Oil at 172 bar acts on either side of this part, which drives the rod of a hydraulic cylinder. All positions run rearward from its front face.

- Barrel: 50 mm H9 bore. At full extension a relief in the bore reaches to 1.5 mm; closed, an oil hole begins at 36 mm. The main seal must cross neither.
- Rod: shoulder 26.2 mm across at zero, an 18.94 mm seat to 30 mm, and M18 thread from 35 mm. A nut behind this part clamps it with about 33 kN.
- Gland: its end stops the front face with 33.8 kN. Its own guide band begins 17 mm ahead of that face, and the outer edges of the two guides must then span at least 45 mm.
- Bought rings: seal 50 × 39 × 4.2 (ISO 7425-1), split band 47 × 50 × 9.7, O-ring 19 × 2.
- Yearly need: 1,500.

Guiding sets the length. At 36 mm, with the band's groove from 24.3 to 34 mm, the guides span 51 mm at full extension. The nut also meets the rear face 1 mm past the start of the thread, so it can clamp.

The seal's groove starts at 16 mm, well away from the bore's relief and the oil hole. Its root is 39 mm.

I turn the piston from GJS-600 bar, with bore and grooves in one chucking so that they run true. The outside is 49.6 mm: 0.2 mm clear on the radius, with the iron ready to back up the band.

An inner groove, 22.1 mm across and 2.8 mm wide, squeezes the O-ring by about 21% on the rod's seat and closes the leak path through the bore.

Edges are broken by 0.5 mm. That leaves 224 mm² on the rod's shoulder; clamp load plus 28.9 kN of oil force gives at most 276 MPa, against a yield of 370.

The part in build123d (millimetres):

```python
"""Piston."""

from build123d import *

BORE = 50
GAP = 0.2  # metal to metal on the radius, where the wear bands carry
EDGE = 0.5  # broken edges
PISTON_SEAL_ROOT, PISTON_SEAL_GROOVE = 39, 4.2  # ISO 7425-1 groove
BAND_T = 1.5
PISTON_BAND_W = 9.7
LAND = 2
PISTON_D, PISTON_L, PISTON_SEAL_AT = BORE - 2 * GAP, 36, 16
PISTON_BAND_AT = PISTON_L - LAND - PISTON_BAND_W  # rearmost: the piston's front serves as a stop tube
STEM_D = 19
STEM_THREAD = 18  # M18 x 1.5: smaller than the seat, so that the O-ring clears it
STEM_RING_AT = 6
STEM_GROOVE = 2.8
STEM_GROOVE_D = 22.1


def ring(z, width, inside, outside):
    """A plain ring from z upward: stock to add, or a groove to subtract."""
    with BuildPart(mode=Mode.PRIVATE) as band:
        with BuildSketch(Plane.XY.offset(z)):
            Circle(outside / 2)
            Circle(inside / 2, mode=Mode.SUBTRACT)
        extrude(amount=width)
    return band.part


def groove(z, width, inside, outside):
    add(ring(z, width, inside, outside), mode=Mode.SUBTRACT)


with BuildPart() as piston:
    add(ring(0, PISTON_L, STEM_D, PISTON_D))
    chamfer(piston.edges().filter_by(GeomType.CIRCLE), EDGE)
    groove(PISTON_SEAL_AT, PISTON_SEAL_GROOVE, PISTON_SEAL_ROOT, BORE)
    groove(PISTON_BAND_AT, PISTON_BAND_W, BORE - 2 * BAND_T, BORE)
    groove(STEM_RING_AT, STEM_GROOVE, STEM_THREAD, STEM_GROOVE_D)

result = piston.part
```
